A circuit board on an open boat sits in a box 50 by 61 mm, and this lid keeps rain out while letting the owner in with a hex key. Measured from the box's centre, four M3 threads stand at 20.5 mm across and 26 mm along. The opening is 45 by 56 mm, with corner posts that reach to within 22 mm of the centre along the box. Cable glands in the end walls end 22.5 mm from the centre, and wires cross 13 mm below the lid's underside. A 2 mm foam gasket follows the rim, with 5.4 mm holes round the screws; it should be squeezed to 1.35 mm, and then pushes back with about 20 N. Production is five a year.

The squeeze must not depend on how hard someone turns the screws. Each screw therefore passes a round stop, 5.2 mm across and 1.35 mm high, that lands on the box through the gasket's hole.

Between the screws the gasket pushes a 2.5 mm plate upward. A rib 2.4 mm thick and 10 mm deep makes each half of the lid nearly thirty times as stiff, so the squeeze stays even. The rib is a closed frame of 44.2 by 43 mm. It drops into the opening with 0.4 mm at the sides and 0.5 mm to the corner posts, so it also locates the lid. It stays 1 mm inside the glands and 3 mm above the wires.

I print the lid in PETG with its top face on the bed, so rib and stops rise without support.

The model, in CadQuery:

```python
"""Board lid."""

import cadquery as cq

CLEAR = {2: 2.4, 3: 3.4, 4: 4.5, 5: 5.5}  # clearance holes by thread
LEAD_IN = 0.5
BOX_WALL = 2.5
BOX_SCREW_IN = 4.5
LID_T = 2.5
BOARD_BOX = (50, 61)
LID_GAP = 1.35
LID_STOP_D = 5.2
SEALED_LID_RIB = (2.4, 10)  # thickness and depth; the deep one keeps the gasket squeezed between the screws


def corners(size, inset):
    return [(x * (size[0] / 2 - inset), y * (size[1] / 2 - inset)) for x in (-1, 1) for y in (-1, 1)]


size = BOARD_BOX
gap = LID_GAP

width, length, (rib, depth) = size[0] - 2 * BOX_WALL - 0.8, size[1] - 18, SEALED_LID_RIB
screws = corners(size, BOX_SCREW_IN)

lid = (
    cq.Workplane("XY")
    .rect(*size)
    .extrude(LID_T)
    .edges("|Z")
    .fillet(1.5)
    .faces(">Z")
    .edges()
    .chamfer(LEAD_IN)
)

# a rib inside locates and stiffens it
inside = (
    cq.Workplane("XY")
    .rect(width - 2 * rib, length - 2 * rib)
    .extrude(-depth)
    .edges("|Z")
    .fillet(1)
)
frame = cq.Workplane("XY").rect(width, length).extrude(-depth).edges("|Z").fillet(1).cut(inside)

# the screw clamps through it, and it sets the gasket's squeeze
stops = cq.Workplane("XY").pushPoints(screws).circle(LID_STOP_D / 2).extrude(-gap)

result = (
    lid.union(frame)
    .union(stops)
    .faces(">Z")
    .workplane(origin=(0, 0, 0))
    .pushPoints(screws)
    .hole(CLEAR[3])
)
```
